- Passes a small motor's torque on in a three-stage spur reducer that drives a household robot's wheel. Each robot has two; the yearly need is 100,000.
- Turns free on a fixed steel pin, 2 mm across. Datum for heights: the motor's seat (mm).
- Driven by a brass pinion 15 away: 10 teeth, module 0.5, profile shift +0.3, heights 2.6 to 6.6.
- Drives an acetal wheel 18 away on the other side: 46 teeth, module 0.6, shift −0.3, heights 6.5 to 10.5.
- This stage reduces 5:1, the next one 46:14.
- Bosses on the housing end at heights 2.8 and 11.2.
- Motor: 5,600 rpm, 9.6 mN m at its current limit, both directions.
- Greased for life, in a closed case; it should run quietly.

The two centre distances and ratios fix the teeth: 50 at module 0.5, since (10 + 50) × 0.5 / 2 = 15, and 14 at module 0.6, since (14 + 46) × 0.6 / 2 = 18. Wheel and pinion are moulded as one piece, so no joint has to carry torque.

PA6 runs quietly against brass on one side and acetal on the other; two gears of the same plastic would wear faster.

At the limit the pinion carries 9.6 × 5 × 0.88 = 42 mN m, or 10 N at its 4.2 pitch radius. Over 4 mm of shared face, that is about 14 MPa at the tooth root, easy for PA6. Its shift of +0.3 keeps 14 teeth from being undercut.

The wheel spans heights 3 to 6 and clears the next wheel by 0.5. The pinion goes on to 11, which leaves 0.4 of end play. The wheel is cored from below to a 1.6 web, so that it cools evenly and stays round. The bore is 2.1.

The part in CadQuery (millimetres):

```python
"""First gear."""

import math
import cadquery as cq

WHEEL_STAGES = [(10, 50, 0.5), (14, 46, 0.6), (13, 47, 0.6)]  # pinion, wheel, module
SHIFT, BACKLASH = 0.3, 0.15  # in modules


def teeth(count, module, shift, z, gap_at=None):
    """An involute gear's outline at 20 degrees: a tooth on +x, or a gap at the angle given."""
    pressure, pitch = math.radians(20), count * module / 2
    base, tip, root = pitch * math.cos(pressure), pitch + module * (0.9 + shift), pitch - module * (1.2 - shift)
    involute = lambda angle: math.tan(angle) - angle
    half = lambda r: (math.pi / 2 + 2 * shift * math.tan(pressure) - BACKLASH) / count + involute(pressure) - involute(math.acos(min(base / r, 1)))
    point = lambda r, angle: (r * math.cos(angle), r * math.sin(angle))
    foot = base if base > root + 0.05 else root
    middle, step = (foot + tip) / 2, 2 * math.pi / count
    outline = cq.Workplane("XY", origin=(0, 0, z))
    for k in range(count):
        a = k * step + (0 if gap_at is None else math.radians(gap_at) + step / 2)
        start = point(root, a - half(foot))
        outline = outline.lineTo(*start) if k else outline.moveTo(*start)
        if foot > root:
            outline = outline.lineTo(*point(foot, a - half(foot)))
        outline = (
            outline.threePointArc(point(middle, a - half(middle)), point(tip, a - half(tip)))
            .lineTo(*point(tip, a + half(tip)))
            .threePointArc(point(middle, a + half(middle)), point(foot, a + half(foot)))
        )
        if foot > root:
            outline = outline.lineTo(*point(root, a + half(foot)))
    return outline.close()


wheel = WHEEL_STAGES[0]
wheel_z = (3, 6)
pinion = WHEEL_STAGES[1]
pinion_z = 11

(_, count, module), (pinion_count, _, pinion_module) = wheel, pinion
free, held = wheel_z

recess = (
    cq.Workplane("XY", origin=(0, 0, free))
    .circle((module * (count - 3) - 3.4) / 2)
    .circle(5.4 / 2)
    .extrude(held - 1.6 - free)
)
bore = cq.Workplane("XY", origin=(0, 0, free)).circle(2.1 / 2).extrude(pinion_z - free)

result = (
    teeth(count, module, -SHIFT, free, gap_at=180)
    .extrude(held - free)
    .cut(recess)
    .union(teeth(pinion_count, pinion_module, SHIFT, held).extrude(pinion_z - held))
    .cut(bore)
)
```
